We need a cover for the electronics housing on top of a robot's chest. It also carries a camera seat.

Work from the housing's centre. The housing is 180 mm by 96 mm outside, its corners cut off 15 mm at 45°, with 4 mm walls, 8.5 mm thick across the cut corners. M3 threads, 7 mm deep, sit there at (±79, ±37). The camera seat is a block in the middle with a clamp on either side. All three stand on the cover and have M3 threads in their undersides, 7 mm deep, at x = -35, 0 and 35, y = ±8. The camera weighs up to 1 kg; allow ten times its weight for knocks. The housing gets opened for service. Ten a year.

With ten a year and no shape but an outline and holes, this is a flat plate, milled from 6061-T6.

Three millimetres is stiff enough. Between walls 88 mm apart, 100 N in the middle bends it by about 0.18 × 100 × 88² / (70,000 × 3³) = 0.07 mm. It also leaves 5 mm of an M3 × 8 screw in each thread, both for the housing and for the seat.

The outline is the housing's own, cut corners included, so no edge stands out to catch. Four screws in the corners release the cover. The seat's six screws come from below, so block and clamps stay on when it is lifted off. All ten holes are 3.4 mm, plain clearance.

CAD program (FreeCAD, mm):

```python
"""Top lid. The housing's centre lies at x = 0, y = 10; the underside is z = 0."""

import FreeCAD as App
import Part
from FreeCAD import Vector

CLEAR = {2.5: 2.9, 3: 3.4, 4: 4.5, 5: 5.5, 6: 6.6, 8: 9}
HOUSING_W = 180
HOUSING_FRONT = -38
HOUSING_BACK = 58
HOUSING_CORNER = 15
TOP_LID_T = 3
HOUSING_Y = (HOUSING_FRONT + HOUSING_BACK) / 2
TOP_LID_SCREWS = [(x, HOUSING_Y + y) for x in (-79, 79) for y in (-37, 37)]
CLAMP_X = 35


def both_sides(*half):
    """An outline that is symmetric about v, from its right half."""
    corners = [*half, *[(-u, v) for u, v in reversed(half)]]
    points = [Vector(u, v, 0) for u, v in corners]
    return Part.Face(Part.makePolygon(points + points[:1]))


def drill(shape, places, d, depth):
    return shape.cut([Part.makeCylinder(d / 2, depth, Vector(x, y, 0)) for x, y in places])


def housing_outline():
    x, front, back, corner = HOUSING_W / 2, HOUSING_FRONT, HOUSING_BACK, HOUSING_CORNER
    return both_sides((x - corner, front), (x, front + corner), (x, back - corner), (x - corner, back))


def mount_spots():
    return [(x, HOUSING_Y + y) for x in (-CLAMP_X, 0, CLAMP_X) for y in (-8, 8)]


lid = housing_outline().extrude(Vector(0, 0, TOP_LID_T))
lid = drill(lid, TOP_LID_SCREWS + mount_spots(), CLEAR[3], TOP_LID_T)

result = lid
Part.show(result)
```
